This is the back housing of a 10 W lamp head, 126 mm square with 15 mm corners. Origin: middle of the seam with the front diffuser, z toward the light.

- Diffuser: a tongue 2.5 long, lying 1.8 to 3.2 inside the outline.
- Inside: a heat plate 114 square, 1 thick, and a board 102 square, 0.8 thick; four 2.2 × 6.5 screws at x ±36, y ±44.
- Pivot: axis along x at y −31.5, z −22. A 22 mm arm face bears at x −66. Its 9.8 mm spigot carries an O-ring, 7.5 × 1.5, at x −56. Washers, 16 across, seat at x −50, then springs and an 11 mm nut, fitted by socket from the +x side. Two leads come out of the spigot.
- Two dogs on the arm, at ±y, 45° wide, 2.6 high, within radius 9.05, must stop the tilt at ±45°.

A hand loads the edge at x 63 with 50 N. Mains inside, no earth, rain. 200,000 a year.

Mains inside and no earth call for an insulating, flame-retardant shell: polycarbonate V0, injection moulded and parted at the rim. One slide forms the pivot boss, a second the room behind it.

The tray is 12 mm deep with a 2.2 mm floor. A rebate 2.8 deep round the rim takes the diffuser's tongue with 0.3 mm for silicone adhesive.

Behind the floor, a pod holds the pivot. Its journal is bored to 10 mm, with a wider mouth and a lead-in so that the O-ring isn't cut. The pod is open toward +x by 18 mm, enough for the washers and a socket; a plug closes it later. Two recesses, 135° wide and 2.9 deep, give the 45° dogs 45° of travel each way.

Two ribs, 10 mm high at the pod and 4 at the far end, carry the hand's load into the pivot. Seven lower ribs stiffen the back and shed heat.

The part in FreeCAD (millimetres):

```python
"""Head shell."""

import FreeCAD as App
import Part
from FreeCAD import Vector
from math import cos, radians, sin, tan

WALL, DRAFT, BORE_DRAFT = 2.2, 1.5, 0.5
LEAD_IN, LEAD_IN_L = 0.45, 1.2  # the mouth of a bore that takes an O-ring
PILOT_S = 1.8
SEAM = 0.4
ARM_R = 11
ARM = 22
ARM_IN = 9.3
TILT = 45
RECESS = 2.9
DOG_ANGLE = 90 - TILT
JOURNAL = 10
SEAT = 38
HEAD, CORNER, HEAD_GAP = 126, 15, 25
SHELL = 12
SHELL_EDGE = 3
PIVOT_Y, PIVOT_Z = -31.5, -22
HEAD_X = HEAD_GAP + HEAD / 2
FLOOR = WALL - SHELL
RIM, LIP, TONGUE, BOND = 3.2, 1.5, 2.5, 0.3  # rebate, filled with silicone adhesive
POD_R, POD_LEAN, POD_FACE, POCKET_END, POD_END = 11.5, 4, 25.5 - HEAD_X, -33, -28
POD_BORE, POD_FLOOR, POD_HUB = 9, 28.2, 7  # the tilt set and its socket wrench go in through the pod's open end, whose plug is set in silicone against fingers
FIN, FIN_T, FIN_L, FIN_PITCH, FINS = 4, 1.7, 98, 12, 7  # ribs on the back
SPINE, SPINE_Y, SPINE_END = 10, 11, 58  # two tapering ribs carry the head from its pod
LED_SCREWS = [(x, y) for x in (-3 * FIN_PITCH, 3 * FIN_PITCH) for y in (-44, 44)]

ORIGIN, Z_AXIS = Vector(0, 0, 0), Vector(0, 0, 1)


def lean(depth, angle=BORE_DRAFT):
    return depth * tan(radians(angle))


def post(radius, tip, root, draft=1):
    """A drafted boss or core pin along z, of this radius at its tip."""
    length = abs(root - tip)
    return Part.makeCone(radius, radius + lean(length, draft), length, Vector(0, 0, tip), Vector(0, 0, root - tip))


def seal_bore(radius, mouth, start, end):
    """A bore along z for an O-ring: wider from mouth to start, then a lead-in."""
    throat = start + LEAD_IN_L
    wide = Part.makeCylinder(radius + LEAD_IN, start - mouth, Vector(0, 0, mouth))
    lead_in = Part.makeCone(radius + LEAD_IN, radius, LEAD_IN_L, Vector(0, 0, start))
    return wide.fuse([lead_in, Part.makeCylinder(radius, end - throat, Vector(0, 0, throat))])


def pilot(diameter, depth):
    """A drafted screw hole, down from z = 0."""
    r, taper = diameter / 2, lean(depth / 2, 0.6)
    return Part.makeCone(r - taper, r + taper, depth, Vector(0, 0, -depth))


def joined(arcs):
    """A closed wire of arcs, in order, and the straight lines between them."""
    edges = []
    for i, arc in enumerate(arcs):
        edges.append(Part.makeLine(arcs[i - 1].Vertexes[-1].Point, arc.Vertexes[0].Point))
        edges.append(arc)
    return Part.Wire(edges)


def outline(inset, z=0):
    """The head's outline, inset."""
    c = HEAD / 2 - CORNER
    corners = ((c, c, 0), (-c, c, 90), (-c, -c, 180), (c, -c, 270))
    return joined([Part.makeCircle(CORNER - inset, Vector(x, y, z), Z_AXIS, a, a + 90) for x, y, a in corners])


def dish(inset, depth, edge):
    """A drafted square inside the head's outline, with a rounded far edge."""
    far = outline(inset + lean(abs(depth), DRAFT), depth)
    body = Part.makeLoft([outline(inset), far], True)
    return body.makeFillet(edge, [e for e in body.Edges if e.CenterOfMass.z < depth + 0.01])


def rim_band(outer, inner, depth):
    """The band between two insets from the head's outline."""
    core = Part.Face(outline(inner)).extrude(Vector(0, 0, depth))
    return Part.Face(outline(outer)).extrude(Vector(0, 0, depth)).cut(core)


def pod(radius, start, end, top, start_draft, end_draft):
    """A U-section along the pivot, widening toward the shell's floor."""
    deep = top - PIVOT_Z + 2 * radius
    high = top - PIVOT_Z
    a = radians(POD_LEAN)
    wide = radius / cos(a) + high * tan(a)
    side = Part.makePolygon([
        Vector(start + lean(deep, start_draft), 0, top - deep),
        Vector(end - lean(deep, end_draft), 0, top - deep),
        Vector(end, 0, top),
        Vector(start, 0, top),
        Vector(start + lean(deep, start_draft), 0, top - deep),
    ])
    side = Part.Face(side).extrude(Vector(0, -HEAD, 0))

    left = Vector(0, PIVOT_Y - radius * cos(a), PIVOT_Z - radius * sin(a))
    right = Vector(0, PIVOT_Y + radius * cos(a), PIVOT_Z - radius * sin(a))
    bottom = Part.Arc(left, Vector(0, PIVOT_Y, PIVOT_Z - radius), right).toShape()
    walls = Part.makePolygon([right, Vector(0, PIVOT_Y + wide, top), Vector(0, PIVOT_Y - wide, top), left])
    section = Part.Face(Part.Wire([bottom] + walls.Edges))
    return section.extrude(Vector(-HEAD, 0, 0)).common(side)


def slot(length, width, z):
    r = width / 2
    c = length / 2 - r
    return joined([
        Part.makeCircle(r, Vector(c, 0, z), Z_AXIS, -90, 90),
        Part.makeCircle(r, Vector(-c, 0, z), Z_AXIS, 90, 270),
    ])


def fin(length, depth, draft):
    """A drafted rib with round ends, on the shell's back."""
    slim = 2 * lean(depth, draft)
    return Part.makeLoft([slot(length, FIN_T, -SHELL), slot(length - slim, FIN_T - slim, -SHELL - depth)], True)


PIVOT = App.Placement(Vector(-HEAD_X, PIVOT_Y, PIVOT_Z), App.Rotation(Vector(1, 0, 1), 180))


def on_pivot(shape):
    """Lay a shape built along z on the pivot, along x."""
    moved = shape.copy()
    moved.Placement = PIVOT * moved.Placement
    return moved


POD_MOUTH = POD_END + HEAD_X
POD_ROOM = on_pivot(post(POD_BORE - lean(POD_MOUTH - POD_FLOOR), POD_FLOOR, POD_MOUTH, BORE_DRAFT))

root = POCKET_END
between_spines = Part.makeBox(HEAD, 2 * SPINE_Y, 4 * FIN, Vector(-HEAD / 2, PIVOT_Y - SPINE_Y, -SHELL - 2 * FIN))
rib = fin(FIN_L, FIN, 1).rotated(ORIGIN, Z_AXIS, 90).cut(between_spines)

below_spines = Part.makePolygon([
    Vector(root, -HEAD, -SHELL - SPINE),
    Vector(SPINE_END, -HEAD, -SHELL - FIN),
    Vector(SPINE_END, -HEAD, -SHELL - SPINE - 1),
    Vector(root, -HEAD, -SHELL - SPINE - 1),
    Vector(root, -HEAD, -SHELL - SPINE),
])
below_spines = Part.Face(below_spines).extrude(Vector(0, 2 * HEAD, 0))
spine = fin(SPINE_END - root, SPINE, 0.6).translated(Vector((root + SPINE_END) / 2, PIVOT_Y, 0)).cut(below_spines)


def brace_section(grow, z):
    x, l, w = POD_BORE - 1, 3 / 2 + grow, 1.6 / 2 + grow
    return Part.makePolygon([
        Vector(x - l, -w, z), Vector(x + l, -w, z), Vector(x + l, w, z), Vector(x - l, w, z), Vector(x - l, -w, z),
    ])


# the journal, braced against the pod; its end is the seat of the friction washer
hub = post(POD_HUB, SEAT, POD_FLOOR - 0.5, 0.6)
brace_l = SEAT - POD_FLOOR + 0.5
brace = Part.makeLoft([brace_section(0, SEAT), brace_section(lean(brace_l, 0.6), SEAT - brace_l)], True)
for turn in (90, 180, 270):
    hub = hub.fuse(brace.rotated(ORIGIN, Z_AXIS, turn))
hub = hub.removeSplitter()

# the round end that meets the arm, chamfered at the seam
collar = Part.makeCylinder(ARM_R, POD_FLOOR - ARM, Vector(0, 0, ARM))
collar = collar.makeChamfer(SEAM, [e for e in collar.Edges if e.CenterOfMass.z < ARM + 0.01])

head = dish(0, -SHELL, SHELL_EDGE).fuse(pod(POD_R, POD_FACE, POD_END, -SHELL + 3, 0, 0.6))
for i in range(FINS):
    head = head.fuse(rib.translated(Vector((i - (FINS - 1) / 2) * FIN_PITCH, 0, 0)))
for y in (-SPINE_Y, SPINE_Y):
    head = head.fuse(spine.translated(Vector(0, y, 0)))
for x, y in LED_SCREWS:
    head = head.fuse(post(2.5, -SHELL - FIN - 0.5, -SHELL).translated(Vector(x, y, 0)))
head = head.fuse(on_pivot(collar)).removeSplitter()

head = head.cut(dish(RIM, FLOOR, 1))
head = head.cut(rim_band(LIP, 2 * RIM, -TONGUE - BOND))
head = head.cut(pod(POD_BORE - 0.6, RIM + 0.3 - HEAD / 2, POCKET_END, FLOOR + 2, BORE_DRAFT, DRAFT))
head = head.cut(POD_ROOM)
head = head.fuse(on_pivot(hub)).removeSplitter()
head = head.cut(on_pivot(seal_bore(JOURNAL / 2, ARM, ARM + RECESS, SEAT)))
swing = 2 * TILT + DOG_ANGLE
for turn in (90, 270):  # the arm's dogs swing in these recesses
    recess = Part.makeCylinder(ARM_IN, RECESS, Vector(0, 0, ARM), Z_AXIS, swing)
    head = head.cut(on_pivot(recess.rotated(ORIGIN, Z_AXIS, turn - swing / 2)))
for x, y in LED_SCREWS:
    head = head.cut(pilot(PILOT_S, 5.2).translated(Vector(x, y, FLOOR)))

result = head.removeSplitter()
Part.show(result)
```
